Two pan-head screws, 5.5 mm across and 2.4 mm high, stand on the outer face of a robot's shin armour and need a decorative plate over them that suits both legs. Heights are from the ankle axis: the screws are 33 and 50 mm up on the centre line; a setting hole 16.5 mm behind that line, 45 mm up, must be hidden too; a pry notch reaches from 19.2 to 24.2 mm off the line, 58 mm up. The armour's flat face is 60 mm wide at 24.7 mm up and 63.8 mm wide at 42.7 mm up. The plate is glued on last, comes off for repairs and bears nothing but touch, at 4 a year.

The screw heads can do the locating. The plate's flat back has two recesses, 5.9 mm across and 2.6 mm deep, that drop over them, so it lands in place and needs only spots of glue. At 4.3 mm thick it keeps 1.7 mm over the heads, except in the middle of each recess: there the cone that forms the lead-in runs on to a point 3.45 mm deep and leaves 0.85 mm. That pit is only 1.7 mm across at the recess's floor, so the skin still does for a plate that is only touched.

It is 43.4 × 44.6 mm, centred 45 mm up. That covers both screws and the setting hole, and its edge ends 21.7 mm from the centre line, over the middle of the pry notch, so a screwdriver gets under it.

Three ribs, 4 mm high and 1.6 mm thick, run out on both flanks. Their half lengths grow from 29.5 to 31.5 mm with the armour, just inside its flat face. The plate is PLA, printed on its back. Front and rear are alike, so one part serves both legs.

The model, in FreeCAD:

```python
"""Shin plate."""

import math

import FreeCAD as App
import Part
from FreeCAD import Vector

PLAY = 0.2
LEAD_IN = 0.5
SCREW_HEAD_D = 5.5
SCREW_HEAD_H = 2.4
ARMOUR_OUT = 73.2
ARMOUR_SCREWS = [(0, 33), (0, 50)]
PLATE_Z, PLATE_BASE, PLATE_TOP, PLATE_T = 45, (43.4, 44.6), (39.4, 40), 4.3
RIB_Z, RIB_H, RIB_T, RIB_REACH = (24.7, 33.7, 42.7), 4, 1.6, (29.5, 30.5, 31.5)


def outline(x, w, h, r):
    """Rounded rectangle across x, centred on the plate."""
    arcs = []
    for start, sy, sz in [(0, 1, 1), (90, -1, 1), (180, -1, -1), (270, 1, -1)]:
        y, z = sy * (w / 2 - r), PLATE_Z + sz * (h / 2 - r)
        angles = [math.radians(start + a) for a in (0, 45, 90)]
        arcs.append([Vector(x, y + r * math.cos(a), z + r * math.sin(a)) for a in angles])
    edges = []
    for i, arc in enumerate(arcs):
        edges.append(Part.Arc(*arc).toShape())
        edges.append(Part.LineSegment(arc[2], arcs[(i + 1) % 4][0]).toShape())
    return Part.Wire(edges)


plate = Part.Face(outline(ARMOUR_OUT, *PLATE_BASE, r=1.5)).extrude(Vector(RIB_T, 0, 0))
plate = plate.fuse(Part.makeLoft([outline(ARMOUR_OUT + RIB_T, *PLATE_BASE, r=1.5), outline(ARMOUR_OUT + PLATE_T, *PLATE_TOP, r=1)], True, True))
for z, reach in zip(RIB_Z, RIB_REACH):
    plate = plate.fuse(Part.makeBox(RIB_T, 2 * reach, RIB_H, Vector(ARMOUR_OUT, -reach, z - RIB_H / 2)))
plate = plate.removeSplitter()

# the heads of the armour's screws set the plate in its place
head_r = SCREW_HEAD_D / 2 + PLAY
sink_r = head_r + LEAD_IN
for y, z in ARMOUR_SCREWS:
    at = Vector(ARMOUR_OUT, y, z)
    plate = plate.cut(Part.makeCylinder(head_r, SCREW_HEAD_H + PLAY, at, Vector(1, 0, 0)))
    # a 90 degree countersink, down to its tip
    plate = plate.cut(Part.makeCone(sink_r, 0, sink_r, at, Vector(1, 0, 0)))

result = plate.removeSplitter()
Part.show(result)
```
